- Debris basket of a pool robot: at least 3 litres, filtering 200 l/min to 200 microns.
- Datum in mm: x from the centreline, y rearward from the front axle, z from the floor.
- It stands on ribs at z 19, over an inlet throat of 134 × 30 outside, centred at y 181 and ending at z 30. Little may leak there.
- It lifts out upward through a hatch, x ±120.5, back to y 274, rear corners of radius 52. The motor box ends at y 141 below z 116.
- Its top lies just above the sloping ledge z = 186 − 0.148y; a snap-on cover closes it.
- A rubber flap over the inlet screws on at x −55, 0 and 55, y 158, z 44.
- A bail turns on 4 mm pins at y 205, z 160.4.
- Lifted with 1 kg of leaves and full of water: 45 N.
- 50,000 yearly.

Fine holes can't be moulded at 180 microns, so the frame is PP moulded over woven polyester cloth. Four slides clamp the cloths in the windows while the plastic flows round their edges. No glue is needed.

Windows in all four walls give about 0.044 m². At 200 l/min the water passes them at only 0.08 m/s, which leaves room for clogging. Bars 5 mm wide divide them and support the cloth.

The walls are 2 mm thick and taper inward toward the floor, so the basket leaves its mould and the hatch easily. The floor is closed but for the inlet.

A neck rises to z 44 round the inlet and fits over the throat with about 0.4 mm a side, with a lead-in below. It carries three bosses for the flap.

Ears on the rim take the bail's pins in 4.3 mm holes, and a slot in each side wall catches the cover.

CAD program (build123d, mm):

```python
"""Basket."""

from functools import cache
from math import acos, atan2, degrees, hypot, radians, sin, tan
from build123d import *

SUB, SIDES = Mode.SUBTRACT, (1, -1)
HIGH, FAR = 260, 400  # beyond the product, for cutting bodies
DRAFT = tan(radians(0.7))
SMALL_PILOT = 2.3
SMALL_BOSS = 6.4


def block(x0, x1, y0, y1, z0, z1):
    return Solid.make_box(abs(x1 - x0), abs(y1 - y0), abs(z1 - z0), Plane((min(x0, x1), min(y0, y1), min(z0, z1))))


def outline(points):
    """A closed wire through (x, y) or (x, y, corner radius)."""
    edges, corners = [], []
    for before, p, after in zip(points[-1:] + points[:-1], points, points[1:] + points[:1]):
        here = Vector(p[:2])
        if len(p) < 3 or not p[2]:
            corners.append((here, None, here))
            continue
        a, b = (Vector(before[:2]) - here).normalized(), (Vector(after[:2]) - here).normalized()
        half = acos(a.dot(b)) / 2
        corners.append((here + a * p[2] / tan(half), here + (a + b).normalized() * p[2] * (1 / sin(half) - 1), here + b * p[2] / tan(half)))
    for (start, middle, end), following in zip(corners, corners[1:] + corners[:1]):
        if middle:
            edges.append(Edge.make_three_point_arc(start, middle, end))
        if (following[0] - end).length > 1e-6:
            edges.append(Edge.make_line(end, following[0]))
    return Wire(edges)


def prism(wire, z0, z1, plane=Plane.XY):
    return Solid.extrude(Face(plane.offset(z0) * wire), plane.z_dir * (z1 - z0))


def disc(r, z0, z1, at=(0, 0)):
    return Solid.make_cylinder(r, z1 - z0, Plane((*at, z0)))


def turned(profile, at=(0, 0)):
    """A round body from its (r, z) outline."""
    return Pos(at) * Solid.revolve(Face(Plane.XZ * outline(profile)), 360, Axis.Z)


def post(at, root, tip, d):
    """A drafted boss, d across at its tip."""
    return turned([(0, root), (d / 2 + abs(tip - root) * DRAFT, root), (d / 2, tip), (0, tip)], at)


def cored(at, mouth, floor, d):
    """A drafted hole, d across at its mouth."""
    return post(at, mouth, floor, d - 2 * abs(mouth - floor) * DRAFT)


def rectangle(x0, x1, y0, y1, r=0, back=None):
    back = r if back is None else back
    return [(x0, y0, r), (x1, y0, r), (x1, y1, back), (x0, y1, back)]


def grown(points, by):
    """An anticlockwise outline moved outward."""
    out = []
    for before, p, after in zip(points[-1:] + points[:-1], points, points[1:] + points[:1]):
        here = Vector(p[:2])
        u, v = (here - Vector(before[:2])).normalized(), (Vector(after[:2]) - here).normalized()
        m, n = Vector(u.Y, -u.X), Vector(v.Y, -v.X)
        moved = here + (m + n) * (by / (1 + m.dot(n)))
        out.append((moved.X, moved.Y, max(p[2] + (by if u.cross(v).Z > 0 else -by), 0.3) if len(p) > 2 and p[2] else 0))
    return out


def tapered(points, *levels):
    """A body through one outline at levels of (z, growth)."""
    return Solid.make_loft([Pos(0, 0, z) * outline(grown(points, by)) for z, by in levels], True)


def drafted(points, root, tip, by=0):
    """A body with that outline at its tip, and wider at its root."""
    return tapered(points, (root, by + abs(tip - root) * DRAFT), (tip, by))


def rib(a, b, root, tip, thick=1.4):
    run = Vector(b) - Vector(a)
    return Pos(a) * Rot(0, 0, degrees(atan2(run.Y, run.X))) * drafted(rectangle(0, run.length, -thick / 2, thick / 2), root, tip)


def across(points, half=FAR):
    """A (y, z) outline drawn across the robot."""
    return prism(outline(points), -half, half, Plane.YZ)


def lengthwise(points, y0, y1):
    """An (x, z) outline drawn along the robot."""
    return prism(outline(points), -y1, -y0, Plane.XZ)


def facing(point, way):
    return Plane(point, z_dir=way).location


SEAT_Z = 186
SEAT_SLOPE = -0.148
HATCH_HALF = 120.5
HATCH_BACK = 274
HATCH_R = 52


def seat_z(y):
    return SEAT_Z + SEAT_SLOPE * y


def over_seat(lift=0):
    return across([(-FAR, seat_z(-FAR) + lift), (FAR, seat_z(FAR) + lift), (FAR, 2 * HIGH), (-FAR, 2 * HIGH)])


INLET = rectangle(-65, 65, 168, 194, 6)
BASKET_BOTTOM = 19
FLAP_SCREWS = (-55, 0, 55)
BASKET = rectangle(-HATCH_HALF + 4, HATCH_HALF - 4, 148, HATCH_BACK - 4, 10, HATCH_R - 4)
BASKET_WALL, BASKET_TAPER, BASKET_LIFT, BASKET_LIP = 2, 0.017, 0.5, 2
NECK_TOP, NECK_SCREW_Y, MESH_THICK, MESH_R = 44, 158, 0.3, 2
PANES = {"front": (-102, 102, 4, 150), "back": (-64, 64, 3, 133), "side": (162, 218, 1, 120)}  # from, to, columns, top
PANE_LOW, PANE_BAR, MESH_LAP = 27, 5, 4
BARB_Y = 183
BARB_HALF = 9
BARB_LOW = 128
BARB_TOP = 139
BAIL_Y = 205
BAIL_LIFT = 4.7
BAIL_PIN = 4
BAIL_Z, EAR_X, EAR_THICK, EAR_HALF = seat_z(BAIL_Y) + BAIL_LIFT, 116.9, 2.4, 7


def basket_body(inset, low=BASKET_BOTTOM):
    return tapered(BASKET, (low, (low - 156) * BASKET_TAPER - inset), (200, 44 * BASKET_TAPER - inset))


def basket_windows(name):
    """The windows of one wall as outlines of (place along the wall, z)."""
    start, end, columns, top = PANES[name]
    wide, high = (end - start + PANE_BAR) / columns, (top - PANE_LOW + PANE_BAR) / 2
    return [rectangle(start + i * wide, start + (i + 1) * wide - PANE_BAR, PANE_LOW + j * high, PANE_LOW + (j + 1) * high - PANE_BAR, 3) for i in range(columns) for j in (0, 1)]


def window_plugs():
    """What cuts the windows, by the way out of each wall."""
    flanks = {way: [prism(outline(w), *span, Plane.YZ) for w in basket_windows("side")] for way, span in (("+X", (108, 160)), ("-X", (-160, -108)))}
    return {"-Y": [lengthwise(w, 110, 153) for w in basket_windows("front")], "+Y": [lengthwise(w, 260, 320) for w in basket_windows("back")], **flanks}


def barb_slot(s):
    return block(s * 112, s * 160, BARB_Y - BARB_HALF - 0.5, BARB_Y + BARB_HALF + 0.5, BARB_LOW - 0.5, BARB_TOP + 0.3)


def bail_bore(s):
    return facing((0, BAIL_Y, BAIL_Z), (s, 0, 0)) * disc(BAIL_PIN / 2 + 0.15, EAR_X - 3, 160)


def mesh_size(name):
    start, end, _, top = PANES[name]
    return end - start + 2 * MESH_LAP, top - PANE_LOW + 2 * MESH_LAP


@cache
def mesh(name):
    """Woven polyester of 180 microns, which the basket is moulded over; drawn as a plain sheet"""
    with BuildPart() as cloth:
        with BuildSketch():
            RectangleRounded(*mesh_size(name), MESH_R)
        extrude(amount=MESH_THICK)
    return cloth.part


def mesh_place(name, s=1):
    start, end, _, top = PANES[name]
    z = (top + PANE_LOW) / 2
    inset = BASKET_WALL - MESH_THICK * hypot(1, BASKET_TAPER) + (156 - z) * BASKET_TAPER
    point, inward = {"front": ((0, BASKET[0][1] + inset), (0, 1)), "back": ((0, BASKET[2][1] - inset), (0, -1)), "side": ((s * (BASKET[1][0] - inset), (start + end) / 2), (-s, 0))}[name]
    return Plane((*point, z), (inward[1], -inward[0], 0), (*inward, BASKET_TAPER)).location


def mesh_places():
    return [("front", mesh_place("front")), ("back", mesh_place("back")), *(("side", mesh_place("side", s)) for s in SIDES)]


floor = BASKET_BOTTOM + BASKET_WALL
with BuildPart() as basket:
    add(basket_body(0) - over_seat(BASKET_LIFT))
    add((basket_body(-BASKET_LIP + 0.3) & over_seat(BASKET_LIFT - 2.5)) - over_seat(BASKET_LIFT))
    add([basket_body(BASKET_WALL, floor), *(plug for plugs in window_plugs().values() for plug in plugs)], mode=SUB)
    add(drafted(INLET, floor - 1, NECK_TOP, 4.3))
    for x in FLAP_SCREWS:
        add([post((x, NECK_SCREW_Y), floor - 1, NECK_TOP, SMALL_BOSS), rib((x, NECK_SCREW_Y), (x, 164), floor - 1, NECK_TOP)])
    bore = tapered(INLET, (BASKET_BOTTOM - 1, 4.4), (floor + 0.5, 2.45), (NECK_TOP + 1, 2.2))  # with a lead-in for the throat
    add([bore, *(cored((x, NECK_SCREW_Y), NECK_TOP, floor, SMALL_PILOT) for x in FLAP_SCREWS)], mode=SUB)
    ear = across(rectangle(BAIL_Y - EAR_HALF, BAIL_Y + EAR_HALF, 100, BAIL_Z + EAR_HALF - 0.5, 0, EAR_HALF - 0.5)) & over_seat(BASKET_LIFT - 1)
    for s in SIDES:
        add(rib((s * EAR_X, BAIL_Y - 20), (s * EAR_X, BAIL_Y + 20), BAIL_Z - 8, BAIL_Z + 8, EAR_THICK - 0.2) & ear)
        add([barb_slot(s), bail_bore(s)], mode=SUB)
    add([place * mesh(name) for name, place in mesh_places()], mode=SUB)

result = basket.part
```
